Fingers and loose cable must be kept out of a reel's open gear pair. The cover stands on an upright plate, and the drum turns in front of it. Datum: the drum's axis in the plate's face; forward and up are positive.

- Large gear: tip radius 46.5 mm, on the axis, from 13 to 25 mm off the plate.
- Pinion: tip radius 19.5 mm, centred at (-59.2, -21.5), from 1 to 26 mm off the plate.
- Motor screw heads lie on the plate within 25.7 mm of the pinion's centre. Bearing screw heads lie within 26.3 mm of the axis.
- The drum's flange, 80 mm in radius, turns 31 mm off the plate.
- The plate has 3.4 mm holes for screws from behind at (-71.2, 9.5), (-71.2, -52.5) and (23, -50).
- No load but a hand's push; sun and spray.
- Ten a year.

The shape follows two circles of different size, and ten a year would not repay a mould, so it is printed in ASA, which stands sunlight.

Walls 2 mm thick run round both gears. They leave 3 mm outside the large gear's tips and have a 27 mm radius round the pinion, which also clears the motor's screws by 1.3 mm. The cover is 29 mm high. The drum's own flange, 2 mm further on, closes the large gear's side, so no lid is needed there and the gear can enter with the drum.

The pinion gets a 2 mm hood, 1 mm beyond its end. The floor is open under the pinion and within 28 mm of the axis, for motor, bearing and their screws.

Without a drain, spray can stand 13 mm deep in the pinion's end of the cover, and the pinion's teeth dip 5 mm into it. So a 5 mm hole goes through the wall straight below the pinion's centre, 14 mm off the plate. The teeth turn 9.5 mm above its mouth, where no fingertip reaches them through so small a hole.

Three lugs of 5.5 mm radius have 2.4 mm pilots, 11 mm deep, for thread-forming screws. It prints on its floor, with supports only under the hood.

The part in build123d (millimetres):

```python
"""Gear guard."""

from math import cos, radians, sin
from build123d import *

MODULE = 1.5
GEAR_TEETH = 60
PINION_TEETH = 24
GEAR_CENTRES, PINION_DIP = MODULE * (GEAR_TEETH + PINION_TEETH) / 2, 20
PINION_AT = (-GEAR_CENTRES * cos(radians(PINION_DIP)), -GEAR_CENTRES * sin(radians(PINION_DIP)))
GUARD_GAP = 3  # round the tooth tips
GUARD_HOOD = 27  # radius round the pinion and the motor's screws
GUARD_WALL = 2
GUARD_H = 29
GUARD_LUG = 5.5
GUARD_DRAIN = (5, 14)  # diameter, and distance off the plate; straight below the pinion
GUARD_SCREWS = ((-12, 31), (-12, -31))
GUARD_FRONT = (23, -50)
CHEEK_HEAD_R = 28
PILOT = 2.4
PILOT_L = 11
UP = (Align.CENTER, Align.CENTER, Align.MIN)
GUARD_PLACES = [(PINION_AT[0] + x, PINION_AT[1] + y) for x, y in GUARD_SCREWS] + [GUARD_FRONT]


def notches(sketch):
    """The corners where two different circles meet."""
    return sketch.vertices().filter_by(lambda v: len({round(e.radius, 3) for e in sketch.edges() if e.distance_to(v) < 0.001}) > 1)


room = (MODULE * (GEAR_TEETH / 2 + 1) + GUARD_GAP, GUARD_HOOD)
with BuildPart() as guard:
    with BuildSketch() as outline:
        for centre, r in (((0, 0), room[0] + GUARD_WALL), (PINION_AT, room[1] + GUARD_WALL), *[(place, GUARD_LUG) for place in GUARD_PLACES]):
            with Locations(centre):
                Circle(r)
        fillet(notches(outline.sketch), 2)
    extrude(amount=GUARD_H)
    with BuildSketch(Plane.XY.offset(GUARD_WALL)) as inside:
        Circle(room[0])
        with Locations(PINION_AT):
            Circle(room[1])
        fillet(notches(inside.sketch), 2)
    extrude(amount=GUARD_H - 2 * GUARD_WALL, mode=Mode.SUBTRACT)
    with Locations((0, 0, GUARD_WALL)):
        Cylinder(room[0], GUARD_H, align=UP, mode=Mode.SUBTRACT)
    Hole(CHEEK_HEAD_R)
    with Locations(PINION_AT):
        Cylinder(room[1], GUARD_WALL, align=UP, mode=Mode.SUBTRACT)
    with Locations(Pos(*PINION_AT, GUARD_DRAIN[1]) * Rot(90, 0, 0)):  # points down
        Cylinder(GUARD_DRAIN[0] / 2, room[1] + GUARD_WALL + 1, align=UP, mode=Mode.SUBTRACT)
    with Locations(*GUARD_PLACES):
        Cylinder(PILOT / 2, PILOT_L, align=UP, mode=Mode.SUBTRACT)

result = guard.part
```
